The turning drive of an excavator grab has a pinion on a keyed 25 mm motor shaft. Something must keep the pinion from climbing off the shaft.

- The pinion rests on a shaft shoulder below. Its top has a well of 34 mm diameter, 7 mm deep.
- The shaft ends 1 mm below the well's floor and has an M8 thread in its end, 18 mm deep.
- The keyway cuts the floor out to 15.8 mm from the axis.
- An M8 × 16 button-head screw, head 14 mm wide and 4.4 mm high, does the holding. It is set with threadlocker.
- A fixed lid lies 9 mm above the well's floor, and the pinion turns under it.
- The teeth are straight, so they give no thrust along the shaft.
- The space is greased and closed; 150 are needed a year.

This is a plain disc with a hole: 33 mm outside, 9 mm inside, 3 mm thick. It is laser cut from S355, tumbled and zinc plated.

The outside leaves 0.5 mm all round in the well. It also reaches past the keyway's end at 15.8 mm, so the washer rests on the floor beyond it and covers the key.

With the screw's head the stack is 7.4 mm high, which leaves 1.6 mm under the lid.

The washer bridges the 1 mm gap over the shaft's end, so the screw pulls on the pinion and doesn't bottom on the shaft. That also means a full M8 preload would dish it. With no thrust from the teeth, the screw is set lightly and the threadlocker secures it.

The model, in build123d:

```python
"""Pinion washer."""

from build123d import *

PINION_WELL_D = 34
WASHER_T = 3


def section(outside, inside=None):
    """Half section of a round piece."""
    inside = inside or [(0, outside[0][1]), (0, outside[-1][1])]
    with BuildSketch(Plane.XZ, mode=Mode.PRIVATE) as sketch:
        Polygon(*dict.fromkeys((d / 2, z) for d, z in outside + inside[::-1]), align=None)
    return sketch.sketch


def band(d0, d1, z, width):
    return section([(max(d0, d1), z), (max(d0, d1), z + width)], [(min(d0, d1), z), (min(d0, d1), z + width)])


bore_d = 9
outside_d = PINION_WELL_D - 1
width = WASHER_T

with BuildPart() as piece:
    revolve(band(bore_d, outside_d, 0, width), Axis.Z)

result = piece.part
```
